- Socket for a toy dinosaur's eye, one on each side of the head. Both sides use the same piece.
- Datum: the eye's axis, and a plane 3.7 mm outside the skull bar's face, z = 0. "Up" is toward the fixing pin.
- Fixing pin, from the skull bar: 5.67 mm up. Its collar ends at z = −2.7, and a hexagon 4.2 mm over corners runs on to z = 0.75.
- Eyeball: 12.2 mm across and 4.4 mm high, with a central hexagon peg 3.2 mm over corners and 3.0 mm long.
- Eyelid: a hood of 18.8 mm inside at its face. It has two square pegs, 1.6 mm over corners and 2.4 mm long, 6.3 mm up and 4.6 mm to each side.
- The head's upright stands about 10.9 mm from the axis.
- No load but a child's fingers. 200,000 a year.

Three pieces press into this one, so it is mostly holes. ABS takes hexagon and square pegs in round holes: only their corners crush, and nobody needs glue.

The ring is 18.6 mm across, which slips under the lid and clears the head's upright. It is 7.5 mm deep. A 3 mm floor gives the eyeball's peg its full length in a 3 mm hole and leaves the ball 0.1 mm below the rim, out of the way of knocks. The well is about 0.1 mm wider than the ball all round, so the peg alone locates it. A chamfer opens the mouth.

Behind, a 6.6 mm boss reaches back to the pin's collar and carries a 4 mm socket. It stops 1.4 mm under the well's floor, so no hole shows behind the eye. The lid's pegs go into two 1.4 mm holes in the rim.

All openings run along one axis. The injection mould parts at the ring's back and needs no slides.

The part in CadQuery (millimetres):

```python
"""Eye ring. The lid's pegs stand about +y, as does the pin behind."""

import math
import cadquery as cq

BAR = 3.5  # thickness of every bar
HOLE = 4
COLLAR = 1  # gap that a pin's collar keeps between two bars
LAYER = BAR + COLLAR
BOSS_D = 6.6
LEAD_IN = 0.3
GRIP = 2.9
DRAFT = 1


def place(origin, angle, point):
    """Where a point of a piece lies when the piece stands at origin, turned by angle."""
    c, s = math.cos(math.radians(angle)), math.sin(math.radians(angle))
    return origin[0] + point[0] * c - point[1] * s, origin[1] + point[0] * s + point[1] * c


O = (0, 0)
PAD_W = 9.7
INNER_W = PAD_W  # neck bars and hip brackets seat on the case's pads; tail frames
OUTER_W = INNER_W + LAYER  # arms, jaw plates, tail links
SKULL_TILT = -3.6
CHEEK_TOP = (-13.5, 22)
SKULL_EYE = (12.5, 0)
SNOUT_JOG = 7
SNOUT_W = COLLAR / 2
SKULL_W = SNOUT_W + SNOUT_JOG + LAYER
LIP_W = OUTER_W
CHEEK_W = LIP_W + LAYER
EYE, EYE_D, EYE_DEPTH, EYEBALL_D = (1.2, 16), 18.6, 7.5, 12.2
EYE_MOUNT = place(CHEEK_TOP, SKULL_TILT, SKULL_EYE)
EYE_W = CHEEK_W + 0.5
LID_PEGS = [(6.3, 4.6), (6.3, -4.6)]


def turned(profile, origin=(0, 0, 0)):
    """Revolves a half section (r, z) about the vertical through origin."""
    return cq.Workplane("XZ", origin=origin).polyline(profile).close().revolve(360, (0, 0), (0, 1))


def socket(point, mouth, end):
    """A pin's hole in a boss: a chamfer, a seat, and draft from there on."""
    r, seat, depth = HOLE / 2, LEAD_IN + GRIP, end - mouth
    profile = [
        (0, 0),
        (r + LEAD_IN, 0),
        (r, LEAD_IN),
        (r, seat),
        (r - (depth - seat) / 20, depth),
        (0, depth),
    ]
    return turned(profile, (*point, mouth))


EYE_PIN = (0, math.dist(EYE, EYE_MOUNT))
EYE_STEM, LID_HOLE = 3, 1.4  # holes for the eyeball's and the lid's pegs
EYE_FLOOR = 3

r = EYE_D / 2
boss_end = SKULL_W + LAYER - EYE_W

ring = turned([
    (0, 0),
    (r, 0),
    (r - 0.1, EYE_DEPTH - 0.4),
    (r - 0.5, EYE_DEPTH),
    (EYEBALL_D / 2 + 0.9, EYE_DEPTH),
    (EYEBALL_D / 2 + 0.2, EYE_DEPTH - 1),
    (EYEBALL_D / 2 + 0.1, EYE_FLOOR),
    (0, EYE_FLOOR),
])
boss = (
    cq.Workplane("XY", origin=(*EYE_PIN, 0))
    .workplane(invert=True)
    .circle(BOSS_D / 2)
    .extrude(-boss_end, taper=DRAFT)
)

result = (
    ring.union(boss)
    .cut(socket(EYE_PIN, boss_end, 1.6))
    .copyWorkplane(cq.Workplane("XY", origin=(0, 0, EYE_DEPTH)))
    .pushPoints([O])
    .hole(EYE_STEM)
    .pushPoints([place(O, 90, q) for q in LID_PEGS])
    .hole(LID_HOLE, 2.6)
)
```
